After a coil is drawn into its stator slot, something must close the slot's mouth so that no wire can reach the steel or the rotor. This part does that.

Neighbours, measured from the motor's axis:
- The steel slot has shoulders at 41 mm and a 2.2 mm opening to the bore between them.
- A film lines the slot from 41.1 mm outwards. The room inside it is 3.25 mm wide there and widens evenly to 4.98 mm at 51 mm.
- The stack is 160 mm long, and the lining stands out 3 mm at each end.

Needs:
- At least 4 mm of surface path from wire to steel at the mouth, at 600 V.
- 155 °C; impregnating resin follows.
- It slides in lengthwise together with the coil, and takes little room from 36 wires of 0.9 mm.
- 36 a motor, 180,000 a year.

A flat strip would close the mouth, but a wire at its edge would lie right beside the steel. So I make the wedge a U with its round back towards the bore and its legs inside the lining. The back touches the line of the shoulders at 41 mm, and the legs run out to 45.7 mm. From a wire at their ends to the lining's edge at 41.1 mm is 4.6 mm.

The material is a class F laminate of polyester film between aramid papers, good for 155 °C. At 0.35 mm it is stiff enough to be pushed lengthwise and to bridge the 2.2 mm opening. The back's outer radius is 1.74 mm, and the legs follow the lining's flanks with 0.02 mm of play.

Blanks are cut on a steel-rule die and formed hot, which sets the U. The length is 168 mm, so the wedge stands out 4 mm from the stack at each end. Round the films' ends a wire is as far from the steel as the film stands out, plus the film's thickness. At 3 mm that would be about 3.3 mm, which is 0.7 mm short. At 4 mm it is 4.35 mm round the wedge and 4.25 mm round the lining, whose film is 0.25 mm thick. This takes both films, so I ask the lining's designer for 4 mm at each end in place of 3, which makes it 168 mm long too. Of the coil's designer I ask that the wires run straight 1 mm further before the heads bend, to clear the longer films.

The part in FreeCAD (millimetres):

```python
"""Slot wedge. Caps the coil inside the liner: across the slot the way from wire to iron is 4.6 mm, between the two films; round their ends it is 4.25 mm."""

import math
import FreeCAD as App
import Part
from FreeCAD import Vector

SHEET = 0.5
SHEETS = 320
STACK_L = SHEETS * SHEET
SLOTS = 36
SLOT = (41, 51, 2.75, 2.2)  # its shoulders and the centre of its round bottom from the axis, that radius, opening
LINER_T = 0.25
CUFF = 4  # wedge and liner stand out by this at each end, for the way round their ends
WEDGE_T = 0.35
WEDGE_LAP = 3  # of its legs, inside the liner's
FILM_PLAY = 0.02  # filled by the resin
HALF_PITCH = math.pi / SLOTS
LINER_INSIDE = SLOT[2] - FILM_PLAY - LINER_T
WEDGE_R = (LINER_INSIDE - FILM_PLAY - (SLOT[1] - SLOT[0]) * math.sin(HALF_PITCH)) / (1 - math.sin(HALF_PITCH))
WEDGE_CENTRE = SLOT[0] + WEDGE_R
WEDGE_TO = WEDGE_CENTRE + WEDGE_LAP


def wedge_room(radius, end):
    """A U along x that is round toward the bore, with flanks parallel to the slot's."""
    touch = (WEDGE_CENTRE - radius * math.sin(HALF_PITCH), radius * math.cos(HALF_PITCH))
    mouth = touch[1] + (end - touch[0]) * math.tan(HALF_PITCH)
    low = Vector(touch[0], -touch[1], 0)
    high = Vector(touch[0], touch[1], 0)
    flanks = Part.makePolygon([low, Vector(end, -mouth, 0), Vector(end, mouth, 0), high])
    arc = Part.Arc(high, Vector(WEDGE_CENTRE - radius, 0, 0), low).toShape()
    return Part.Face(Part.Wire(flanks.Edges + [arc]))


length = Vector(0, 0, STACK_L + 2 * CUFF)
wedge = wedge_room(WEDGE_R, WEDGE_TO).extrude(length)
wedge = wedge.cut(wedge_room(WEDGE_R - WEDGE_T, WEDGE_TO + 1).extrude(length))

result = wedge
Part.show(result)
```
